- Closes a robot mower's electronics tub against hose jets and carries its controls; 20,000 a year.
- Datum: cutter axis at the tub's rim; y rearward, z up.
- Seal cord 4 mm: centreline x ±126.3, y −198.3 to 259.3, corners R23.3, groove floor z −7.
- Bosses for 4.2 screws: x ±134.5 at y −161, −66, 18, 106, 180, 238; y −206.5 at x ±35, ±101; y 267.5 at x ±26, ±88.
- Tower neck 16 mm, top z 32, with 3 mm O-ring; a 48 mm knob above turns 300°.
- Panel board 98 × 68, centre y 68, top z 44.8, holes ±43, ±27; display and eight keys, under a glued film 106 × 74 at z 58.
- M12 bushes: (±12.5, 213, 58), (−50, −12, 32), (79, 169, 32).
- Vent: 12 mm membrane, glued on at (−85, 219, 32).
- Stop key: 4.4 mm trunnions, y 145.7, z 74.4, held down by a deck at z 77; 13 mm springs at (±38, 213).
- Hatch: 4 mm pins, y −60.2, z 47.3; open at 95°, its edge rests at y −50.6, z 27.4.
- Key and hatch slide 5 mm rearward.
- Roof: z 11 at y −195, rising 15.6°.

The seal decides most of this part. It needs a flat flange over 450 mm long, so I mould it in ABS, which shrinks little and evenly. The wall is 3 mm. A tongue under the flange presses the cord from 4 to 2.6 mm, and the 20 screw ears keep the flange down between bosses that are at most 95 mm apart.

The top is a low box under the sloping roof, with a raised console for the panel board and a turret for the stop switches. Ribs 1.5 mm thick and 9 mm deep stiffen the flat areas. A collar underneath squeezes the O-ring on the tower's neck from the side, so the cover's height does not matter there.

The moving neighbours get their features in the same shot: long forks for the sliding key, rails under the hatch's pins, tapered posts inside the key's springs, a step that the open hatch leans on, and a curved wall that ends the knob's turn.

The part in FreeCAD (millimetres):

```python
"""Inner cover. The brief's datum lies at x 0, y -164, z 156 here; the axes run the same way."""

import FreeCAD as App
import Part
from FreeCAD import Vector
from math import cos, radians, sin, sqrt, tan

WALL, DRAFT, FINE_DRAFT = 3, 1, 0.6
BOSS, CLEAR = 8.6, 4.8  # for 4.2 thread-forming screws
SMALL_BOSS = 6.2
SMALL_PILOT = 2.3
SMALL_DEPTH = 9
SIDES = (1, -1)
RIDGE_Y = -47
RIDGE_Z = 259
BONNET_SLOPE = 15.6
DECK_Z = 235
DECK_FALL = 3
HATCH_HALF = 66
HATCH_FRONT_Y = -247
HINGE_DEPTH = 6
HINGE_SETBACK = 22
HINGE_PIN = 4
HATCH_OPEN = 95
HINGE_RAIL = (HATCH_HALF + 5.4, HATCH_HALF + 7.8)
HATCH_TAIL = 8
KEY_TOP_Z, KEY_WALL, KEY_Y = 241, 2.6, 49
KEY_FLANGE, KEY_ARM_X, KEY_HINGE_Y, KEY_TRUNNION, KEY_SWING, KEY_POST, KEY_POST_X = 2.5, 27, -18, 4.4, 2.6, 5.8, 38  # 3 mm at the middle of the key
KEY_POST_TAPER = 2.5
BUMP_TRAVEL = 5
STUD_PLAY = 0.5
TUB_HALF, TUB_FRONT_Y, TUB_BACK_Y, TUB_CORNER = 123, -359, 92, 20
COVER_RIB = 1.5
COVER_RIB_HEIGHT = 9
GUTTER_Z = 146
RIM_Z = 156
GROOVE = 4.6
CORD_PRESSED = 2.6
COVER_Z = 188
COVER_BREAK_Y = -262
COVER_STEP_Z, COVER_STEP_DRAFT = 179.5, 2  # the open hatch stands against this step
RIM_X, RIM_FRONT_Y, RIM_BACK_Y = TUB_HALF + 11.5, TUB_FRONT_Y - 11.5, TUB_BACK_Y + 11.5
COVER_SCREWS = [(s * x, y) for x, y in [(RIM_X, -325), (RIM_X, -230), (RIM_X, -146), (RIM_X, -58), (RIM_X, 16), (RIM_X, 74), (35, RIM_FRONT_Y), (101, RIM_FRONT_Y), (88, RIM_BACK_Y), (26, RIM_BACK_Y)] for s in SIDES]
CONSOLE_HALF, CONSOLE_Y, CONSOLE_LENGTH, CONSOLE_Z, KEY_STEM = 55, -96, 78, 214, 13.2
CONSOLE_KEYS = [(x, y) for y in (12, 27) for x in (-27, -9, 9, 27)]
KEY_WINDOW = (14, 12)
DISPLAY, DISPLAY_Y = (66, 34, 9.5), -15
SWITCH_X = 12.5
SWITCH_Z = 214
SWITCH_THREAD = 12
TURRET = (56, 32)
MAIN_SWITCH = (-50, -176, COVER_Z)
BULKHEAD = (79, 5, COVER_Z)
BUSHES = [*((s * SWITCH_X, KEY_Y, SWITCH_Z) for s in SIDES), MAIN_SWITCH, BULKHEAD]  # each is sealed by an O-ring under its flange
KEY_SEAT_Z = KEY_TOP_Z - KEY_WALL
BOARD = 1.6
PANEL_BOARD_Z = CONSOLE_Z - KEY_STEM - BOARD
PANEL_HOLES = [(s * 43, y) for y in (-27, 27) for s in SIDES]
CUT_Y = -164
CUT_LOW = 30
CUT_HIGH = 60
CLICK = 5
CLICK_TURN = 50
CLICKS = range((CUT_HIGH - CUT_LOW) // CLICK + 1)
DIAL_TURN, DIAL_FRONT = CLICKS[-1] * CLICK_TURN / 2, 270  # each way from the middle, where the pointer looks ahead
TOWER_Z = 182.6
NECK = 16
NECK_CORD = 3
KNOB = 48
KNOB_Z = 191
KNOB_RIB = 2.4
VENT_AT = (-85, 55)


def slope(angle):
    return tan(radians(angle))


def polar(r, angle):
    return r * cos(radians(angle)), r * sin(radians(angle))


def figure(corners, z=0, r=0):
    """A flat outline at height z; r rounds its corners, which must then be square."""
    points = [Vector(x, y, z) for x, y in corners]
    if not r:
        return Part.makePolygon([*points, points[0]])
    arcs = []
    for a, b, c in zip([points[-1], *points], points, [*points[1:], points[0]]):
        u, v = (a - b).normalize() * r, (c - b).normalize() * r
        arcs.append((b + u, b + (u + v) * (1 - sqrt(0.5)), b + v))
    edges = []
    for arc, following in zip(arcs, [*arcs[1:], arcs[0]]):
        edges += [Part.Arc(*arc).toShape(), Part.LineSegment(arc[2], following[0]).toShape()]
    return Part.Wire(edges)


def grown(corners, by):
    """A counter-clockwise polygon with each side moved outward."""
    out = []
    for a, b, c in zip([corners[-1], *corners], corners, [*corners[1:], corners[0]]):
        n, m = (Vector(q[1] - p[1], p[0] - q[0], 0).normalize() for p, q in ((a, b), (b, c)))
        shift = (n + m) * (by / (1 + n.dot(m)))
        out.append((b[0] + shift.x, b[1] + shift.y))
    return out


def drafted(corners, z0, z1, r=0, draft=DRAFT):
    """A prism that has the outline at z0 and narrows toward z1; a negative draft widens it."""
    less = abs(z1 - z0) * slope(draft)
    ends = [figure(corners, z0, r), figure(grown(corners, -less), z1, r and max(r - less, 0.3))]
    return Part.makeLoft(ends, True, True)


def block(x0, x1, y0, y1, z0, z1, r=0, draft=DRAFT):
    return drafted([(x0, y0), (x1, y0), (x1, y1), (x0, y1)], z0, z1, r, draft)


def peg(d, z0, z1, at=(0, 0), draft=DRAFT):
    """A round boss or core that is d across at z0 and narrows toward z1."""
    foot, way, high = Vector(*at, z0), Vector(0, 0, 1 if z1 > z0 else -1), abs(z1 - z0)
    if draft:
        return Part.makeCone(d / 2, d / 2 - high * slope(draft), high, foot, way)
    return Part.makeCylinder(d / 2, high, foot, way)


def rod(d, z0, z1, at=(0, 0)):
    return peg(d, z0, z1, at, 0)


def across(corners, x0=-260, x1=260):
    """A side profile of (y, z) corners, drawn through the mower's width."""
    points = [Vector(x0, y, z) for y, z in corners]
    return Part.Face(Part.makePolygon([*points, points[0]])).extrude(Vector(x1 - x0, 0, 0))


def turned(corners):
    """A profile of (r, z) corners, revolved about z."""
    points = [Vector(r, 0, z) for r, z in corners]
    return Part.Face(Part.makePolygon([*points, points[0]])).revolve(Vector(0, 0, 0), Vector(0, 0, 1), 360)


def left_and_right(shape):
    return [shape, shape.mirror(Vector(0, 0, 0), Vector(1, 0, 0))]


def bonnet_z(y):
    return RIDGE_Z + (y - RIDGE_Y) * slope(BONNET_SLOPE)


def leaning(y, z, angle):
    """A plane through (0, y, z) whose normal leans forward."""
    return App.Placement(Vector(0, y, z), App.Rotation(Vector(1, 0, 0), angle))


BONNET = leaning(HATCH_FRONT_Y, bonnet_z(HATCH_FRONT_Y), BONNET_SLOPE)
HINGE = BONNET.multVec(Vector(0, HINGE_SETBACK, -HINGE_DEPTH))
KEY_HINGE = leaning(0, DECK_Z, -DECK_FALL).multVec(Vector(0, KEY_HINGE_Y, -WALL - KEY_FLANGE))


def tub_prism(out, z0, z1, draft):
    """The tub's plan, grown by out at z0."""
    return block(-TUB_HALF - out, TUB_HALF + out, TUB_FRONT_Y - out, TUB_BACK_Y + out, z0, z1, TUB_CORNER + out, draft)


def cover_fall(t=0):
    """All that lies above the cover's sloping front."""
    angle = BONNET_SLOPE - 1
    low, high = ((y, COVER_Z + (y - COVER_BREAK_Y) * slope(angle) - t / cos(radians(angle))) for y in (-400, -200))
    return across([low, high, (low[0], high[1])])


def cover_step(t=0):
    """All that lies ahead of the step, where the hatch's front edge swings down."""
    tail = BONNET.multVec(Vector(0, 0, -HATCH_TAIL)) - HINGE
    tail = HINGE + App.Rotation(Vector(1, 0, 0), HATCH_OPEN).multVec(tail)
    foot, head = ((tail.y + 0.02 + t + (z - tail.z) * slope(COVER_STEP_DRAFT), z) for z in (COVER_STEP_Z - t, COVER_Z + 1))
    return across([(-400, foot[1]), foot, head, (-400, head[1])])


def cover_body(t=0):
    half, length = CONSOLE_HALF - t, CONSOLE_LENGTH / 2 - t
    body = tub_prism(1 - t, RIM_Z, COVER_Z - t, 3).cut(cover_fall(t)).cut(cover_step(t))
    console = block(-half, half, CONSOLE_Y - length, CONSOLE_Y + length, CONSOLE_Z - t, COVER_Z - 5, 6 - t, -2)
    turret = block(*centred([size - 2 * t for size in TURRET]), SWITCH_Z - t, COVER_Z - 5, 8 - t, -2).translated(Vector(0, KEY_Y, 0))
    return body.multiFuse([console, turret])


def console_holes():
    keys = [block(*centred(KEY_WINDOW), CONSOLE_Z - WALL, CONSOLE_Z, 2, -DRAFT).translated(Vector(x, CONSOLE_Y + y, 0)) for x, y in CONSOLE_KEYS]
    w, h = DISPLAY[0] / 2 - 4, DISPLAY[1] / 2 - 4
    return [*keys, block(-w, w, CONSOLE_Y + DISPLAY_Y - h, CONSOLE_Y + DISPLAY_Y + h, CONSOLE_Z - WALL, CONSOLE_Z, 1.5, -DRAFT)]


def neck_bore():
    """It squeezes the O-ring on the tub's neck by a fifth, whatever the cover's height."""
    r, mouth = NECK / 2 + 0.8 * NECK_CORD, TOWER_Z + 0.4
    return turned([(0, mouth), (r + 0.6, mouth), (r, mouth + 0.6), (r - 0.03, COVER_Z - 1.6), (NECK / 2 + 0.5, COVER_Z - 1.6), (NECK / 2 + 0.5, COVER_Z), (0, COVER_Z)]).translated(Vector(0, CUT_Y, 0))


def cover_holes():
    under = COVER_Z - WALL
    return [*console_holes(), neck_bore(), rod(5, under, COVER_Z, VENT_AT),
            *(rod(SWITCH_THREAD + wider, z - depth, z, (x, y)) for x, y, z in BUSHES for wider, depth in ((0.3, WALL), (4, 1.15))), *(rod(CLEAR, RIM_Z, RIM_Z + WALL, at) for at in COVER_SCREWS)]


def key_post_z():
    """The posts guide the key's springs, and the pressed key stops on their tops."""
    return KEY_SEAT_Z - (KEY_Y + KEY_POST / 2 - KEY_HINGE.y) * slope(KEY_SWING)


def key_post_cores():
    return [peg(KEY_POST - 3.2, key_post_z() - 2.5, COVER_Z - WALL, (s * KEY_POST_X, KEY_Y), -KEY_POST_TAPER) for s in SIDES]


def key_bearing():
    """A long fork in which the key's left trunnion slides with the shell; the deck closes it."""
    x, z, r = KEY_ARM_X + 4.4, KEY_HINGE.z, KEY_TRUNNION / 2 + 0.12
    y0, y1 = KEY_HINGE.y - r - STUD_PLAY, KEY_HINGE.y + r + STUD_PLAY + BUMP_TRAVEL
    fork = block(x, x + 2.6, y0 - 2.5, y1 + 2.5, z + 1.2, COVER_Z - 1, 0, -FINE_DRAFT)
    return fork.cut(block(x - 1, x + 4, y0, y1, z - r, z + 2, 0, -10))


def dial_ticks():
    """One for each click; they lengthen with the cutting height."""
    r, ticks = KNOB / 2 + 1.5, []
    for k in CLICKS:
        tick = block(r, r + 2.5 + k / 2, -0.5, 0.5, 0, -0.5, 0, 10)
        tick.rotate(Vector(0, 0, 0), Vector(0, 0, 1), DIAL_FRONT + DIAL_TURN - k * CLICK_TURN)
        ticks.append(tick.translated(Vector(0, CUT_Y, COVER_Z)))
    return ticks


def dial_stop():
    """A curved wall inside the knob, which its rib meets at each end of the scale."""
    half, high = 180 - DIAL_TURN, KNOB_Z + 3 - COVER_Z
    apex = (KNOB_RIB / 2 - 0.05) / sin(radians(half))
    wedge = drafted([(0, apex), *((x, apex + y) for x, y in (polar(30, 90 - half), polar(30, 90 + half)))], 0, high)
    ring = peg(KNOB - 10, 0, high).cut(peg(KNOB - 16, 0, high, draft=-DRAFT))
    return wedge.common(ring).translated(Vector(0, CUT_Y, COVER_Z))


def cover_ribs():
    """A grid under the cover's top, clear of the tower and the console."""
    h, lengthwise, step_y = COVER_RIB / 2, (-94, -64, 64, 94), HINGE.y + 16
    front = [(x - h, x + h, TUB_FRONT_Y, step_y) for x in lengthwise] + [(-TUB_HALF, TUB_HALF, y - h, y + h) for y in (-275, -240)]
    rear = [(x - h, x + h, step_y - 1, TUB_BACK_Y) for x in lengthwise] + [(-TUB_HALF, TUB_HALF, y - h, y + h) for y in (-15, 25, 74)]
    rear += [(*sorted((s * 64, s * TUB_HALF)), y - h, y + h) for y in (-170, -120, -72) for s in SIDES]
    ribs = [block(*run, top - WALL - COVER_RIB_HEIGHT, COVER_Z, 0, -DRAFT) for runs, top in ((front, COVER_STEP_Z), (rear, COVER_Z)) for run in runs]
    return ribs[0].multiFuse(ribs[1:]).common(cover_body(WALL / 2))


def make_inner_cover():
    under, mid = COVER_Z - WALL, 1 + GROOVE / 2
    tongue = tub_prism(mid + 1.4, RIM_Z, GUTTER_Z + WALL + CORD_PRESSED, 2).cut(tub_prism(mid - 1.4, RIM_Z, GUTTER_Z, -2))  # it presses the rim seal
    key_posts = [peg(KEY_POST, key_post_z(), under + 1, (s * KEY_POST_X, KEY_Y), -KEY_POST_TAPER) for s in SIDES]
    rails = left_and_right(block(*HINGE_RAIL, HINGE.y - 2, HINGE.y + 2 + BUMP_TRAVEL, HINGE.z - HINGE_PIN / 2 - 0.1, COVER_STEP_Z - 1, 0, -FINE_DRAFT))  # they close the hatch's bearings
    part = cover_body().multiFuse([tub_prism(GROOVE + 3.4, RIM_Z, RIM_Z + WALL, DRAFT), *(peg(BOSS + 1, RIM_Z, RIM_Z + WALL, at) for at in COVER_SCREWS)]).removeSplitter()
    part = part.cut(cover_body(WALL))
    part = part.multiFuse([tongue, peg(NECK + 10, TOWER_Z + 0.4, under + 1, (0, CUT_Y), -DRAFT), cover_ribs(), *key_posts, *left_and_right(key_bearing()), *rails, dial_stop()]).removeSplitter()
    part = part.cut([*cover_holes(), *key_post_cores(), *dial_ticks()])
    places, mouth = [(x, CONSOLE_Y + y) for x, y in PANEL_HOLES], PANEL_BOARD_Z + BOARD
    part = part.multiFuse([peg(SMALL_BOSS, mouth, CONSOLE_Z - WALL + 1, at, -FINE_DRAFT) for at in places])
    part = part.cut([peg(SMALL_PILOT + 0.1, mouth, mouth + SMALL_DEPTH + 1, at, 0.5) for at in places])
    return part.removeSplitter()


def centred(size):
    return -size[0] / 2, size[0] / 2, -size[1] / 2, size[1] / 2


result = make_inner_cover()
Part.show(result)
```
